A servo motor's rotor shaft drives the machine directly, with up to 10.2 Nm at up to 4,000 rpm and 500 N of side load at the middle of its output end. With z = 0 at the mounting face and positive to the rear, the output end is 19 mm k6 and 50 mm long, with a 6 x 6 x 40 key and an M6 centre thread. An oil seal runs on 20 mm from z = 3.5 to 10.5. Ball bearings sit at z = 13 to 27 (20 mm bore, inner ring 28.6 mm outside, fixed both ways) and at 125.5 to 137.5 (17 mm bore, inner ring 24.4 mm). A steel core of 25 mm H7 bore, with a 5 mm ring at each end, fills z = 47.5 to 117.5 and must not slip. The shaft passes a 16 mm hole at z = 139.5 to 149, and carries an encoder's hollow shaft of 6 mm bore from z = 155 to 171, clamped by a collar over the first 7 mm. The yearly need is 400.

Every fit is round and on one axis, so the shaft is turned from C45 and its seats are ground. C45 also lets the seal track be hardened locally.

Diameters step down from a 28 mm collar toward both ends, so each part slides on from its own side. The front bearing stops against that collar, which stays inside its inner ring, and a circlip in a 19 mm groove holds it from the front. At the groove the side load gives 500 N x 38 mm = 19 Nm, or 28 MPa in bending, which is low for C45 even with the groove's notch effect.

The core's seat is 25.04 mm h5. It is 0.010 to 0.040 mm tight in the H7 bore, so the torque needs no second key. A 22 mm collar stops the rear bearing.

Behind it a 10 mm neck clears the hole by 3 mm all round and ends in a plain 5.98 mm stub. Without a flat, the encoder can be clamped at any angle.

The model, in build123d:

```python
"""Large shaft."""

import math
from build123d import *

PITCH = {3: 0.5, 4: 0.7, 5: 0.8, 6: 1.0}
EDGE = 0.5  # chamfer
JOURNAL_FIT = 0.01  # k5
KEY_FIT = 0.03  # P9
SHIELD_T, COVER_L = 13, 60
MOUTH = 0.5  # by which the housing is wider behind the stator's seat
GLAND_H = 1.5
DOWEL_ANGLE = 225
SEAL_W = 7
SPRING_GAP = 2
SPRING_BOSS = 1.5
PLATE_SCREW_ANGLES, EARTH_ANGLE = (135, 315), 240
LAMINATION_T = 0.5
TOOTH_TIP = 1.3
LINER_T = 0.25
WEDGE_T = 0.5
PAPER_T = 0.18
LIP_GAP = 0.03  # between the two lips of a liner, filled by the varnish
STAGGER = 0.12  # allowed on each wall of a slot for the stacking, and filled by the varnish
PHASES = {"U": (2, 0), "V": (1, 40), "W": (0, 80)}  # tier from the bore outward, and angle of the first slot
AIR_GAP = 0.5
BAND_T = 0.3
RING_T = 5
KEY_START = 3
RECEPTACLE_X = 20.5
BOX_TOP = 52
NECK_D, STUB_D, STUB_Z, STUB_END = 10, 6, 5.5, 22
SOCKET_SCREW_X = 11.5


class Frame:
    """The sizes that differ between the frames, each given as (large, small)."""

    def __init__(self, name):
        def size(large, small):
            return large if name == "Large" else small

        self.name = name

        # Outside
        self.side = size(121, 89)
        self.flange_t = size(15.5, 11)
        self.pilot_d = size(110, 80)
        self.mount_pcd = size(145, 100)
        self.mount_d = size(10, 7)
        self.relief_d = size(96, 68)
        self.recess_d = size(47, 35)
        self.housing_l = size(112.5, 128)
        self.plate_t = size(8, 7)
        self.field = size(40.5, 27.5)  # half the width of a finned face
        self.notch = size(50.5, 34.5)  # where the 45 degree face meets the ledge; it clears the ISO 7089 washer of an M8 or M6 mounting screw
        self.fin_pitch = size(9.3, 6.2)
        self.groove_w = size(5.3, 3.2)
        self.groove_depths = size((5.5, 7, 10.5, 11), (5, 6, 8, 5.5))  # from the middle outward
        self.flat = size(54.5, 39)  # the cover's top
        self.receptacle_z = size(184, 194)
        self.seat_y = size(self.flat, BOX_TOP)
        self.power_shell = size(20, 18)
        self.bolt, self.bolt_l = size((5, 20), (4, 16))
        self.bolt_r, self.bolt_angle = size((56, 52), (42, 57))
        self.shaft_d, self.shaft_l = size((19, 50), (14, 30))
        self.shaft_limits = size((0.002, 0.015), (0.001, 0.012))  # k6
        self.key_w, self.key_l, self.keyway_h = size((6, 40, 3.5), (5, 20, 3))  # DIN 6885 A
        self.centre_tap, self.centre_l = size((6, 16), (4, 10))

        # Body
        self.stator_d = size(100, 72)
        self.front_register_d = self.stator_d - 2
        self.mouth_d = self.stator_d + MOUTH
        self.profile_bore = self.stator_d - 3.5
        self.ring_bore = self.stator_d - size(7, 6)
        self.cover_bore = self.stator_d - size(9, 6)
        self.shrink_fit = size(0.18, 0.14)
        self.diagonal_r = size(57.5, 40)
        self.lead_r = size(37, 25.5)
        self.front_boss_d = size(68, 50)
        self.rear_boss_d = size(47, 37)
        self.rear_boss_h = size(3, 1)
        self.pocket_r, self.pocket_w, self.pocket_floor = size((40, 10, 8), (29, 5, 7))

        # Bearings and seal
        self.front_bearing = size(("6204", 20, 47, 14, 28.6), ("6202", 15, 35, 11, 21.4))  # bore, outside, width, inner ring
        self.rear_bearing = size(("6203", 17, 40, 12, 24.4), ("6201", 12, 32, 10, 18.4))
        self.front_bearing_z = size(13, 12)
        self.seal_d, self.throat_d = size((35, 30), (28, 24))
        self.clip_groove_d, self.clip_t = size((19, 1.2), (14.3, 1))  # DIN 471
        self.keeper_t, self.keeper_r = size((2.5, 29), (2, 21))
        self.spring_t, self.spring_free, self.preload = size((0.5, 3.6, 100), (0.35, 3.3, 60))  # thickness, free height, and newtons in its gap
        self.keeper_screw, self.keeper_screw_l = size((4, 10), (3, 8))

        # Stator and rotor
        self.bore_d = size(48, 35)
        self.stack_z, self.stack_l = size((52.5, 60), (45, 76))
        self.tooth_w, self.slot_mouth, self.slot_bottom = size((4.4, 2.2, 40), (3.2, 2, 29.5))
        self.end_turn, self.tier_w = size((17, 5.8), (15, 3.6))
        self.turns, self.wire_d, self.coil_grams = size((42, 1.06, 83), (27, 0.95, 43))
        self.core_d, self.seat_d = size((40, 25), (28, 18))
        self.core_fit = size(0.04, 0.035)  # on the seat, which is ground to h5; the core is reamed H7 and pressed on oiled
        self.collar_d, self.rear_collar_d = size((28, 22), (21, 16))
        self.magnet_rings = size(3, 4)
        self.balance_bore = self.seat_d - size(0.03, 0.02)  # tighter than the core, since aluminium grows more than the shaft

        # Ratings
        self.stall_nm, self.peak_nm, self.rpm, self.side_load = size((3.4, 10.2, 4000, 500), (2.3, 6.8, 5000, 250))

        # Stations along the shaft
        self.shield_z = self.flange_t + self.housing_l
        self.plate_z = self.shield_z + SHIELD_T
        self.cover_z = self.plate_z + self.plate_t
        self.rear_z = self.cover_z + COVER_L
        self.seal_z = self.front_bearing_z - SEAL_W - 2.5
        self.keeper_z = self.front_bearing_z + self.front_bearing[3]
        self.spring_z = self.plate_z - SPRING_BOSS - SPRING_GAP
        self.rear_bearing_z = self.spring_z - self.rear_bearing[3]
        self.winding_end = self.stack_z + self.stack_l + self.end_turn

        self.laminations = round(self.stack_l / LAMINATION_T)
        self.slot_top = self.bore_d / 2 + TOOTH_TIP
        self.liner_top = self.slot_top + STAGGER + WEDGE_T
        self.coil_top = self.liner_top + 2 * LINER_T + LIP_GAP
        self.magnet_d = self.bore_d - 2 * (AIR_GAP + BAND_T)
        self.magnet_l = self.stack_l / self.magnet_rings
        self.front_cord_d = self.front_register_d - 2 * GLAND_H
        self.rear_cord_d = self.stator_d - 2 * GLAND_H
        self.shoulder_d = self.front_bearing[2] - size(6, 5)

        # Hole patterns
        across, up = polar(self.bolt_r, self.bolt_angle)
        self.mount_holes = [polar(self.mount_pcd / 2, 45 + 90 * k) for k in range(4)]
        self.front_bolts = [polar(self.bolt_r, self.bolt_angle + 90 * k) for k in range(4)]
        self.rear_bolts = rectangle(2 * across, 2 * up)
        self.cover_screws = rectangle(2 * up, 2 * across)
        self.plate_screws = [polar(self.diagonal_r, a) for a in PLATE_SCREW_ANGLES]
        self.keeper_screws = [polar(self.keeper_r, 90 + 120 * k) for k in range(3)]
        self.dowel = polar(self.diagonal_r, DOWEL_ANGLE)
        self.earth = polar(self.lead_r, EARTH_ANGLE)
        self.socket_screws = [(x, self.lead_r) for x in (-SOCKET_SCREW_X, SOCKET_SCREW_X)]
        self.pry_slots = [((self.field + self.notch) / math.sqrt(2), 45), (self.side / 2, 270)]  # the face's distance from the axis, and its angle
        self.receptacles = [(-RECEPTACLE_X, self.power_shell), (RECEPTACLE_X, 20)]  # power, feedback

        # Where it lies
        x, y, turn = size((0, 0, 0), (41, -171, 3.5))
        self.origin = Location((x, y, self.side / 2), (0, 0, turn)) * Plane.YZ.location

    def at(self, z, xy=(0, 0), turn=0):
        """A place on the motor, with z to the rear."""
        return self.origin * Pos(*xy, z) * Rot(0, 0, turn)

    def on_top(self, y, x=0):
        """A place over the cover, with z upward."""
        return self.origin * Pos(x, y, self.receptacle_z) * Rot(-90, 0, 0)

    def point(self, x, y, z):
        return [round(v, 4) for v in (self.origin * Pos(x, y, z)).position]

    def way(self, x, y, z):
        return [round(v, 6) for v in (self.origin * Pos(x, y, z)).position - self.origin.position]

    def tier(self, phase):
        """Inner and outer radius of a phase's end turns."""
        inner = self.coil_top + PHASES[phase][0] * (self.tier_w + 2 * PAPER_T)
        return inner, inner + self.tier_w


def polar(r, angle):
    return r * math.cos(math.radians(angle)), r * math.sin(math.radians(angle))


def rectangle(w, h):
    return [(w / 2, h / 2), (-w / 2, h / 2), (-w / 2, -h / 2), (w / 2, -h / 2)]


LARGE, SMALL = FRAMES = Frame("Large"), Frame("Small")


def chamfered(corners):
    """A line through corners (r, z); a third number is that corner's chamfer."""
    points = []
    for k, (r, z, *leg) in enumerate(corners):
        if leg:
            for r1, z1, *_ in (corners[k - 1], corners[k + 1]):
                share = leg[0] / math.dist((r, z), (r1, z1))
                points.append((r + (r1 - r) * share, z + (z1 - z) * share))
        else:
            points.append((r, z))
    return points


def rounded(corners, plane=Plane.XY):
    """A sketch through corners (x, y); a third number is that corner's radius."""
    with BuildSketch(plane) as sketch:
        Polygon(*[c[:2] for c in corners], align=None)
        for x, y, *radius in corners:
            if radius:
                fillet(sketch.vertices().sort_by_distance((x, y, 0))[0], radius[0])
    return sketch.sketch


def section(*lines):
    """The half section of a round piece."""
    return rounded([point for line in lines for point in line], Plane.XZ)


def drill_depth(d, thread):
    return thread + 3 * PITCH[d]


def tapped(d, thread):
    """Blind tapped holes at the current locations."""
    Hole(d / 2, thread)
    Hole((d - PITCH[d]) / 2, drill_depth(d, thread))


def from_front(z, points):
    return [Location((x, y, z), (180, 0, 0)) for x, y in points]


def shaft_front(f):
    """From the drive end to the collar: shaft end, seal track and front journal."""
    end, journal, collar = (f.shaft_d + JOURNAL_FIT) / 2, (f.front_bearing[1] + JOURNAL_FIT) / 2, f.collar_d / 2
    return chamfered([(f.centre_tap, -f.shaft_l), (end, -f.shaft_l, 1), (end, -1), (journal, 0), (journal, f.keeper_z), (collar, f.keeper_z, EDGE), (collar, f.stack_z - RING_T)])


def shaft_rear(f):
    """From the collar back: seat of the core, rear journal, neck and encoder stub."""
    seat, collar, journal = (f.seat_d + f.core_fit) / 2, f.rear_collar_d / 2, (f.rear_bearing[1] + JOURNAL_FIT) / 2
    seat_end, hub_z, stub = f.stack_z + f.stack_l + RING_T + 1, f.cover_z + STUB_Z, (STUB_D - 0.02) / 2
    return chamfered([(f.collar_d / 2, f.stack_z - RING_T), (seat, f.stack_z - RING_T), (seat, seat_end, EDGE), (collar, seat_end), (collar, f.rear_bearing_z, 0.3),
                      (journal, f.rear_bearing_z), (journal, f.spring_z + EDGE, EDGE), (NECK_D / 2, f.spring_z + EDGE), (NECK_D / 2, hub_z, 0.3),
                      (stub, hub_z), (stub, f.cover_z + STUB_END, 0.3), (2, f.cover_z + STUB_END)])


def keyway(f):
    return f.key_l + 0.2, f.key_w - KEY_FIT


def keyway_z(f):
    return KEY_START + f.key_l / 2 - f.shaft_l


L, S = FRAMES
f = L

groove_w, end = f.clip_t + 0.1, f.cover_z + STUB_END
with BuildPart() as shaft:
    revolve(section([(0, -f.shaft_l)], shaft_front(f), shaft_rear(f)[1:], [(0, end)]))
    with BuildSketch(Plane.XY.offset(f.front_bearing_z)):  # circlip groove
        Circle(f.collar_d / 2)
        Circle(f.clip_groove_d / 2, mode=Mode.SUBTRACT)
    extrude(amount=-groove_w, mode=Mode.SUBTRACT)
    with BuildSketch(Plane((0, f.shaft_d / 2 - f.keyway_h, keyway_z(f)), x_dir=(0, 0, 1), z_dir=(0, 1, 0))):
        SlotOverall(*keyway(f))
    extrude(amount=f.key_w, mode=Mode.SUBTRACT)
    with Locations(*from_front(-f.shaft_l, [(0, 0)])):
        tapped(f.centre_tap, f.centre_l)

result = shaft.part
```
